This hand lever of ring-spreading pliers turns on a 5.4 mm shoulder at the origin (x toward the tips, inner face at z = 0). It firmly holds a jaw pin at (44.5, -8), with a 4.9 mm shoulder seated 2.5 mm into the inner face and a 4 mm tail, and a link pin at (-30, -11), whose 3 mm tail must end below the inner face because the tail of a jaw slides there; it also takes a 2 mm spring wire with a 2.8 mm head at (-41, -19.5), and a soft grip moulded on an axis that rises at 15° from (-155, -57.5), covers 98.5 mm from there and has its mid-plane at z = -0.04.

Neighbours stay above y = 9 over the pivot and, with the tips shut, ahead of x = 51.5; as the tips open, a corner of the jaw on the jaw pin swings back to about (49.8, 0). A jaw's tooth stops on a flat from (-31.7, -5.2) to (-36.3, -1) with 1,580 N. The pivot section sees 50,000 N·mm; 20,000 are needed a year, plus as many of a second lever that differs only in its pivot hole.

Two levers that differ in one hole can share a blank, so 40,000 blanks a year pay for a die. I blank 4 mm C45 strip and harden it to about 44 HRC. The holes are drilled in a jig, most being too small to punch in this thickness, and the pivot hole is reamed to 5.5 mm for 0.1 mm of play.

The eye round the pivot is about 12.4 mm wide. Less the hole, its section modulus is 94 mm³, so 50,000 N·mm gives 530 MPa, against a yield of about 1,300.

A joggle of 2.04 mm, sloped at 12°, brings the tang into the grip's plane and ends before the spring hole, which stays flat. That hole is 2.9 mm, so the wire's head just passes. The jaw pin gets a stepped hole, and the link pin a 5.4 mm countersink in the inner face. A lug behind a notch forms the stop.

The tang is 8 mm wide. Two 3 mm holes let the grip key through it, and two 2 mm blind holes in its inner edge take pins that steady it in the mould.

The part in CadQuery (millimetres):

```python
"""Handle. Turns on the centre rivet."""

import cadquery as cq
from math import cos, radians, sin, tan


def step(start, length, angle):
    """The place that lies length away from start, at that angle to X."""
    return (start[0] + length * cos(radians(angle)), start[1] + length * sin(radians(angle)))


PLATE = 4  # handles, jaws and nose pads
GAP = 0.075  # on each side of a plate that turns
JAW_PIN = (44.5, 8)
NOSE_PIN = (JAW_PIN[0], -JAW_PIN[1])  # where the handle carries the other half's jaw
HEEL_PIN = (-30, -11)  # link on handle
SPRING_PIN, SPRING_HOLE = (-41, -19.5), 2.9
CENTRE_HOLE = 5.5
JAW_HOLE, JAW_TAIL = 5, 4
LINK_TAIL = 3
PLAY = 0.1  # off the shoulder's diameter
SEAT = 2.5  # a pivot's shoulder runs so far into the anchor plate, past its greatest bending; the floor sets the end play
SINK_D = 5.4
GRIP_END, GRIP_ANGLE = (-155, -57.5), 15  # centre of the round end
TANG_L, TANG_W, TANG_R = 104, 8, 3.9
TANG_IN, TANG_OUT = (step(step(GRIP_END, -TANG_W / 2, GRIP_ANGLE), TANG_W / 2, GRIP_ANGLE + turn) for turn in (90, -90))
KEY_X, KEY_D = (25, 75), 3  # holes along the tang that the grip fills
STAY_X, STAY_Y, STAY_D = (8, 50), 2.5, 2  # holes in the inner edge, down to STAY_Y, for the pins that steady the tang in the mould
JOGGLE = (PLATE + GAP) / 2  # brings both grips into one plane
JOGGLE_X, JOGGLE_ANGLE, JOGGLE_R = 115.5, 12, 10  # crease, along the grip from its round end; slope; radius at mid-thickness
LUG = [(-26, -5.2, 2), (-31.7, -5.2, 2), (-36.3, -1, 1.2), (-36.3, -9, 2)]  # under the link: a notch, and the lug that stops the jaw's tooth
HANDLE = [
    (*TANG_IN, TANG_R), (*TANG_OUT, TANG_R),  # end, inside the grip
    (*step(TANG_OUT, TANG_L, GRIP_ANGLE), 65), (-29.5, -17, 50), (0.5, -3, 57),  # outer edge
    (49.5, -15, 5), (52, -5, 5),  # eye of the jaw rivet
    (2, 11.5, 73), (-25.1, -0.8, 1), *LUG, (-56, -26.5, 62),  # inner edge
]
GRIP_PLACE = cq.Location((*GRIP_END, PLATE / 2 - JOGGLE), (0, 0, GRIP_ANGLE))


def outline(plane, corners):
    """A closed wire in the plane from its corners (x, y, radius); radius 0 leaves a corner sharp."""
    points = [cq.Vector(x, y) for x, y, _ in corners]
    bends = []
    for i, (_, _, radius) in enumerate(corners):
        back = (points[i - 1] - points[i]).normalized()
        ahead = (points[(i + 1) % len(points)] - points[i]).normalized()
        reach = radius / tan(back.getAngle(ahead) / 2)
        bends.append((radius, points[i] + back * reach, points[i] + ahead * reach))

    wire = cq.Workplane(plane).moveTo(bends[0][2].x, bends[0][2].y)
    for radius, start, end in bends[1:] + bends[:1]:
        wire = wire.lineTo(start.x, start.y)
        if radius:
            wire = wire.tangentArcPoint((end.x, end.y), relative=False)
    return wire.close()


def joggled_plate():
    """A plate larger than the handle."""
    foot = JOGGLE_X - JOGGLE / tan(radians(JOGGLE_ANGLE))
    half = PLATE / 2
    shift = half * tan(radians(JOGGLE_ANGLE / 2))  # of the creases on the plate's two sides
    profile = [
        (-30, -half, 0),
        (foot + shift, -half, JOGGLE_R + half),
        (JOGGLE_X + shift, JOGGLE - half, JOGGLE_R - half),
        (240, JOGGLE - half, 0),
        (240, JOGGLE + half, 0),
        (JOGGLE_X - shift, JOGGLE + half, JOGGLE_R + half),
        (foot - shift, half, JOGGLE_R - half),
        (-30, half, 0),
    ]
    plate = outline("XZ", profile).extrude(50, both=True)
    return cq.Workplane(obj=plate.val().moved(GRIP_PLACE))


def stay_holes():
    """In the tang's inner edge and through the grip, in the handle's place."""
    holes = (
        cq.Workplane("XZ", origin=(0, STAY_Y, 0))
        .pushPoints([(x, 0) for x in STAY_X])
        .circle(STAY_D / 2)
        .extrude(-TANG_W / 2)
    )
    return cq.Workplane(obj=holes.val().moved(GRIP_PLACE))


def underside(pin):
    """A workplane at the pin on z = 0, facing down."""
    return cq.Workplane(cq.Plane((*pin, 0), (1, 0, 0), (0, 0, -1)))


def top():
    """A workplane on the forward part's outer face."""
    return cq.Workplane("XY", origin=(0, 0, PLATE))


def lever():
    """Both handles, but for the centre hole. Inner face of the forward part on z = 0."""
    return (
        outline("XY", HANDLE)
        .extrude(2 * PLATE, both=True)
        .intersect(joggled_plate())
        .copyWorkplane(underside(NOSE_PIN))
        .cboreHole(JAW_TAIL, JAW_HOLE - PLAY, SEAT)
        .copyWorkplane(underside(HEEL_PIN))
        .cskHole(LINK_TAIL, SINK_D, 90)
        .copyWorkplane(top())
        .pushPoints([SPRING_PIN])
        .hole(SPRING_HOLE)
        .copyWorkplane(top())
        .pushPoints([step(GRIP_END, x, GRIP_ANGLE) for x in KEY_X])
        .hole(KEY_D)
        .cut(stay_holes())
    )


handle = lever().copyWorkplane(top()).hole(CENTRE_HOLE)

result = handle
```
